- Upper half of a case that holds two mirrored motor-and-gear trains in a toy vehicle; 200,000 a year.
- Datum: x from the wheel axles, y from the centre line, z = 0 at the split through all shafts.
- Motors: 20.1 mm across, 15.1 over flats, 25 long, at x 29.25, fronts at y ±27.4. Their 6.2 mm pinions reach y ±35.4. Bosses: 6.1 mm across and 1.6 long in front, 10 across and 2.3 long behind. Terminals reach x 39.4 at y ±4.9, z ±3.5.
- Steel gear pins, 2 mm: at x 19.75 (10 long) and 10.25 (14 long), outer ends at y ±36.
- Axles: 3.5 mm from y ±8.5, 4 mm where they leave the case. Their 5.2 mm collars end at y ±32 and push outward on the case.
- Gears: up to 8.2 mm in radius, between y ±24 and ±34.4.
- Lower half: 4.8 mm posts with pilot holes, flush with the split, at (3, 0) and (14.5, 0). Mounting screws, 2.2 mm, pass at (11.5, ±13).
- Room above: 12.2 mm within y ±20, 14 mm at y 27.5, falling to 10.3 at 35.8. Room beside: to y ±35.95, and to ±37.4 round the axles and gear pins.
- Each axle may press up with 103 N near y 35. Greased, indoors.

All shafts lie in the split plane, so every bearing can be an open half bore that moulds without slides. Acetal lets the steel axles run straight in it, in bores 0.12 mm larger than the shafts. The outer bearing is 4.8 mm long, so 103 N gives 103 / (4 x 4.8) = 5.4 MPa.

The motor's 10.05 mm radius, 0.15 mm of play and a 1.4 mm wall set the height at 11.6 mm. The roof falls to 9.8 mm at the outer wall, which leaves 0.5 mm below the space limit. Ribs cradle the motors, and a rib between them stops both from sliding back. The pinions reach 1 mm beyond the gear room, so each has a 7 mm window in the outer wall.

Two sleeves reach 1 mm down over the lower half's posts and place the lid before the screws go in. Alone, their 0.2 mm of play over 11.5 mm would let it turn by 1 degree, which is 0.6 mm at the outer bearings. The gear pins, close in their 2 mm half bores, line up the rest. Lead-ins of 0.3 mm along the seats and gear-room walls guide the shafts and gears as the lid comes down.

The model, in build123d:

```python
"""Gear case lid."""

import math
from functools import cache
from build123d import *

DRAFT = 1
FINE_DRAFT = 0.6  # ribs, bores and seats
WINDOW_DRAFT = 3.5  # the sides of a notch in a rim, beside which the mould's halves shut on each other
THIN = 1.4
RIB = 1.2
PLAY = 0.1  # on one side
FIT = 0.2  # across a moulded spigot in its seat
RUN = 0.12  # across a steel shaft in a moulded bore
LEAD_IN = 0.3
THIN_CORNER_R = THIN / 2
ROOT_R = 0.4  # at the foot of a rib or boss
CLEAR_D = 2.5
HEAD_ROOM_D = 4.7
BOSS_D = 4.8
WELL_D = 7  # the tube round a sunk screw head
PIN_D = 2
MODULE = 0.5
STAGES = [(10, 28), (10, 28), (10, 31)]  # teeth of pinion and wheel, from the motor on
CENTRES = [MODULE * (a + b) / 2 for a, b in STAGES]
SECOND_X = CENTRES[2]
FIRST_X = SECOND_X + CENTRES[1]
MOTOR_X = FIRST_X + CENTRES[0]
MOTOR_Y = 27.4  # the can's front
POD_Y = 24  # inner wall of the gear room
BULKHEAD_Y = 28.8
STEP_Y = 32  # where the first stage begins
OUTER_Y = 34.4  # outer wall of the gear room
END_PLAY = 0.2
PINION_WINDOW_D = 7
FIRST_PIN_L = 10
SECOND_PIN_L = 14
PIN_END_Y = 36
PIN_ROOM = 0.3  # at each end of a gear's pin
BEARING_END_Y = 37.1
AXLE_D = 4  # in the outer bearing and under the output gear
AXLE_END_D = 3.5
AXLE_Y = (8.5, 52.5)
AXLE_BLOCK_X = 3.4  # half the width of a bearing block
CASE_H = 11.6
CASE_EAVES = [(27.5, CASE_H), (35.8, 9.8)]  # y, z: the roof falls with the room above it
CASE_BACK_X = -4.5
CASE_POD_X = -10
CASE_SCREWS = [(3, 0), (14.5, 0)]
CASE_MOUNTS = [(11.5, -13), (11.5, 13)]
CASE_SEAT = 1.6
CRADLE_Y = (10, 21)
TERMINAL_WINDOW = (15.7, 11.4)
MOTOR_D = 20.1
MOTOR_FLATS = 15.1
MOTOR_L = 25
MOTOR_BOSS_D = 6.1
MOTOR_REAR_BOSS = (10, 2.3)  # diameter, length; the shaft ends flush with it


def lean(height, degrees=DRAFT):
    return abs(height) * math.tan(math.radians(degrees))


def cut(*tools):
    add(tools, mode=Mode.SUBTRACT)


def both_ways(half):
    """An outline that is symmetric about the x axis, from its half."""
    return [*half, *((x, -y) for x, y in half[::-1])]


def both_sides(half):
    """An outline that is symmetric about the y axis, from its half."""
    return [*half, *((-x, y) for x, y in half[::-1] if x)]


def box_outline(x0, x1, y0, y1):
    return [(x0, y0), (x1, y0), (x1, y1), (x0, y1)]


def inset(points, by):
    """The polygon moved inward."""
    corners = [Vector(p) for p in points]
    turn = math.copysign(1, sum(a.cross(b).Z for a, b in zip(corners, corners[1:] + corners[:1])))
    moved = []
    for a, b, c in zip(corners[-1:] + corners[:-1], corners, corners[1:] + corners[:1]):
        u, v = (b - a).normalized(), (c - b).normalized()
        step = Vector(-u.Y - v.Y, u.X + v.X) * (turn * by / (1 + u.dot(v)))
        moved.append((b.X + step.X, b.Y + step.Y))
    return moved


def prism(points, z0, z1, draft=DRAFT):
    """The polygon at z0 drawn out to z1, narrowing by the draft; a negative draft widens."""
    foot = [(*p, z0) for p in points]
    head = [(*p, z1) for p in inset(points, lean(z1 - z0, draft))]
    sides = [[foot[k - 1], foot[k], head[k], head[k - 1]] for k in range(len(points))]
    return Solid(Shell([Face(Wire.make_polygon(face)) for face in (foot, head, *sides)]))


def slab(x0, x1, y0, y1, z0, z1, draft=FINE_DRAFT):
    return prism(box_outline(x0, x1, y0, y1), z0, z1, draft)


def turned(profile, at=(0, 0)):
    """A solid of revolution about z from its (radius, z) corners."""
    return Pos(*at) * Solid.revolve(Face(Wire.make_polygon([(r, 0, z) for r, z in profile])), 360, Axis.Z)


def peg(d, z0, z1, at=(0, 0), draft=FINE_DRAFT):
    """A round of diameter d at z0 that narrows towards z1; a negative draft widens."""
    return turned([(0, z0), (d / 2, z0), (d / 2 - lean(z1 - z0, draft), z1), (0, z1)], at)


def bore(d, mouth, floor, at=(0, 0), draft=0.0):
    """A hole with a lead-in at its mouth; d is its size at the floor."""
    way, wide = math.copysign(LEAD_IN, floor - mouth), d / 2 + lean(floor - mouth, draft)
    return turned([(0, mouth), (wide + LEAD_IN, mouth), (wide, mouth + way), (d / 2, floor), (0, floor)], at)


def rod(d, start, end):
    return Solid.make_cylinder(d / 2, (Vector(end) - Vector(start)).length, Plane(start, z_dir=Vector(end) - Vector(start)))


def rim(shape, z):
    """Its edges that lie level at z."""
    return shape.edges().filter_by(lambda edge: all(abs((edge @ t).Z - z) < 1e-4 for t in (0, 0.5, 1)))


def boss(d, top, floor, at=(0, 0), radius=ROOT_R):
    """A round of diameter d at its top, with draft and a fillet at its foot."""
    foot, under = d / 2 + lean(top - floor, FINE_DRAFT), floor - math.copysign(PLAY, top - floor)
    body = turned([(0, top), (d / 2, top), (foot, floor), (foot + radius, floor), (foot + radius, under), (0, under)], at)
    return body.fillet(radius, rim(body, floor).sort_by(Edge.length)[:1])


def inside_corners(part, where=lambda middle: True):
    """Its inside edges that are sharper than 30 degrees; where chooses among them by their middles."""
    normals = {}
    for face in part.faces():
        for edge in face.edges().filter_by(lambda edge: where(edge.center())):
            normals.setdefault(edge, []).append(face.normal_at(edge.center()))
    steps = {edge: pair[0] - pair[-1] for edge, pair in normals.items()}
    return ShapeList(edge for edge, step in steps.items() if step.length > 0.5 and part.is_inside(edge.center() + step * 0.02))


def faceted(facets, inside, shrink=0.0, radius=0.0):
    """The convex body round the point inside. Each facet is three points; shrink moves all facets in, radius rounds the edges."""
    body = Solid.make_box(500, 500, 500, Plane((-250, -250, -250)))
    for facet in facets:
        a, b, c = map(Vector, facet)
        normal = (b - a).cross(c - a).normalized()
        normal *= -math.copysign(1, normal.dot(Vector(inside) - a))
        body = body.split(Plane(a - normal * (shrink + radius), z_dir=normal), Keep.BOTTOM)
    return body.offset_3d([], radius).solid() if radius else body


def along(a, b):
    """The facet along x through two (y, z) points."""
    return (0, *a), (0, *b), (1, *a)


def paired(*facets):
    """The facets with their mirror images in y."""
    return [*facets, *(tuple((x, -y, z) for x, y, z in facet) for facet in facets)]


CASE_END_X = MOTOR_X + MOTOR_FLATS / 2 + 0.2 + THIN
CASE_PLAN = both_ways([(CASE_BACK_X, POD_Y - THIN), (CASE_POD_X, POD_Y - THIN), (CASE_POD_X, 30), (CASE_BACK_X, OUTER_Y + THIN), (CASE_END_X, OUTER_Y + THIN)])
MOTOR_FLAT_X = MOTOR_X - MOTOR_FLATS / 2 - PLAY


def case_rooms():
    """The two gear rooms and the motors' room between them, in a half case that opens to -z. Their outlines step round the bearing blocks."""
    back, pod, end = CASE_BACK_X + THIN, CASE_POD_X + THIN, CASE_END_X - THIN
    inner, bulkhead, step, block = POD_Y - 0.05, BULKHEAD_Y - 0.05, FIRST_X - 1.9, STEP_Y + END_PLAY + 0.1
    gears = [(pod, inner), (step, inner), (step, bulkhead), (end, bulkhead), (end, OUTER_Y), (AXLE_BLOCK_X, OUTER_Y), (AXLE_BLOCK_X, block), (-AXLE_BLOCK_X, block),
             (-AXLE_BLOCK_X, OUTER_Y), (pod, 29.4)]
    wall, flat, tip, front = POD_Y - THIN, MOTOR_FLAT_X - 0.1, CRADLE_Y[0] - RIB / 2 - 1, MOTOR_Y + 0.15
    axle_block = [(back, AXLE_Y[0] - 1.3), (AXLE_BLOCK_X, AXLE_Y[0] - 1.3), (AXLE_BLOCK_X, AXLE_Y[0] + 2.2), (back, AXLE_Y[0] + 2.2)]
    pin_block = [(SECOND_X - 2.2, wall), (SECOND_X - 2.2, POD_Y - 3.2), (SECOND_X + 2.2, POD_Y - 3.2), (SECOND_X + 2.2, wall)]
    motors = both_ways([*axle_block, (back, wall), *pin_block, (flat - THIN, wall), (flat - THIN, tip), (flat, tip), (flat, front), (end, front)])
    gear_room = prism(gears, 0, CASE_H - THIN, FINE_DRAFT) & under_eaves(THIN)
    return [gear_room, gear_room.mirror(Plane.XZ), prism(motors, 0, CASE_H - THIN, FINE_DRAFT)]


def motor_cradles():
    roof, end = CASE_H - THIN + 0.2, CASE_END_X - 0.6
    with BuildPart() as cradles:
        add([slab(MOTOR_FLAT_X - 0.6, end, s * y - RIB / 2, s * y + RIB / 2, 5, roof, -0.55) for y in CRADLE_Y for s in (-1, 1)])
        cut(rod(MOTOR_D + PLAY, (MOTOR_X, -MOTOR_Y, 0), (MOTOR_X, MOTOR_Y, 0)) & slab(MOTOR_FLAT_X, end - 0.8, -MOTOR_Y, MOTOR_Y, 0, roof, 0))
    return cradles.part


def seat_lips(d, x, y0, y1):
    """The lead-in all round the mouth of a half bearing."""
    half = d / 2 + LEAD_IN
    return slab(x - half, x + half, y0, y1, 0, 2 * LEAD_IN, 45)


def gear_room_lips():
    """The lead-in on the walls that come down beside the gears."""
    back, front, block = CASE_POD_X + THIN + LEAD_IN, FIRST_X - 1.9, STEP_Y + END_PLAY + 0.1
    room = [(back, POD_Y), (front, POD_Y), (front, BULKHEAD_Y), (CASE_END_X - THIN, BULKHEAD_Y), (CASE_END_X - THIN, OUTER_Y), (AXLE_BLOCK_X, OUTER_Y), (AXLE_BLOCK_X, block),
            (-AXLE_BLOCK_X - 1, block), (back, BULKHEAD_Y - 1)]
    return prism(inset(room, -LEAD_IN - 0.05), 0, 2 * LEAD_IN, 45)


def motor_stop():
    """The rib behind both motors, clear of their rear bosses."""
    half, tip, top = MOTOR_Y - MOTOR_L - PLAY, MOTOR_REAR_BOSS[0] / 2 + 0.4, CASE_H - 1
    outline = both_sides([(half - 2 * LEAD_IN, tip), (half - 0.05, tip + 2 * LEAD_IN), (half, top)])
    return (Plane.YZ * prism(outline, MOTOR_X - RIB, MOTOR_X + RIB, 0)) & slab(MOTOR_X - RIB / 2, MOTOR_X + RIB / 2, -2 * half, 2 * half, tip, top, -FINE_DRAFT)


def terminal_window():
    return slab(CASE_END_X - 2, CASE_END_X + 1, -TERMINAL_WINDOW[0] / 2, TERMINAL_WINDOW[0] / 2, 0, TERMINAL_WINDOW[1] / 2, WINDOW_DRAFT)


def under_eaves(wall=0.0):
    return faceted(paired(along(*CASE_EAVES)), (0, 0, 0), wall)


@cache
def case_half():
    """Half a twin gear case, open to -z."""
    with BuildPart() as case:
        add(prism(CASE_PLAN, 0, CASE_H, FINE_DRAFT))
        add(under_eaves(), mode=Mode.INTERSECT)
        cut(*case_rooms())
        fillet(inside_corners(case.part), THIN_CORNER_R)
        for x, d in ((0, 2 * AXLE_BLOCK_X + 0.2), (SECOND_X, 4.6), (FIRST_X, 4.6)):
            housing = rod(d, (x, OUTER_Y + 0.6, 0), (x, BEARING_END_Y, 0)) & slab(x - 4, x + 4, OUTER_Y, BEARING_END_Y + 1, 0, 4, 0)
            add([housing, housing.mirror(Plane.XZ)])
        add([motor_cradles(), motor_stop()])
        cut(gear_room_lips(), gear_room_lips().mirror(Plane.XZ))
        seats = [(AXLE_END_D + RUN, 0, AXLE_Y[0] - 0.4, POD_Y - 4), (AXLE_D + 0.4, 0, POD_Y - 2.2, POD_Y + 1), (AXLE_D + RUN, 0, STEP_Y - 1, BEARING_END_Y + 1),
                 *((PIN_D, x, PIN_END_Y - length - PIN_ROOM, PIN_END_Y + PIN_ROOM) for x, length in ((SECOND_X, SECOND_PIN_L), (FIRST_X, FIRST_PIN_L))),
                 (MOTOR_BOSS_D + PLAY, MOTOR_X, MOTOR_Y - 1, BULKHEAD_Y + 1)]  # diameter, x, from y, to y
        for s in (-1, 1):
            for d, x, y0, y1 in seats:
                cut(rod(d, (x, s * y0, 0), (x, s * y1, 0)), seat_lips(d, x, s * (y0 - 0.2), s * (y1 + 0.2)))
            cut(rod(PINION_WINDOW_D, (MOTOR_X, s * (OUTER_Y - 0.5), 0), (MOTOR_X, s * BEARING_END_Y, 0)))
        cut(terminal_window())
        for at in CASE_MOUNTS:
            add(boss(WELL_D + 0.3, 0, CASE_H - THIN, at))
            cut(peg(BOSS_D + 0.2, CASE_SEAT, CASE_H, at, -FINE_DRAFT), peg(CLEAR_D, 0, CASE_SEAT, at, 0))
    return case.part


with BuildPart() as lid:
    add(case_half())
    for at in CASE_SCREWS:
        add(boss(WELL_D + 0.3, -1, CASE_H - THIN, at))
        cut(peg(HEAD_ROOM_D, CASE_SEAT, CASE_H, at, -FINE_DRAFT), peg(CLEAR_D, 0, CASE_SEAT, at, 0), bore(BOSS_D + FIT, -1, 0, at))

result = lid.part
```
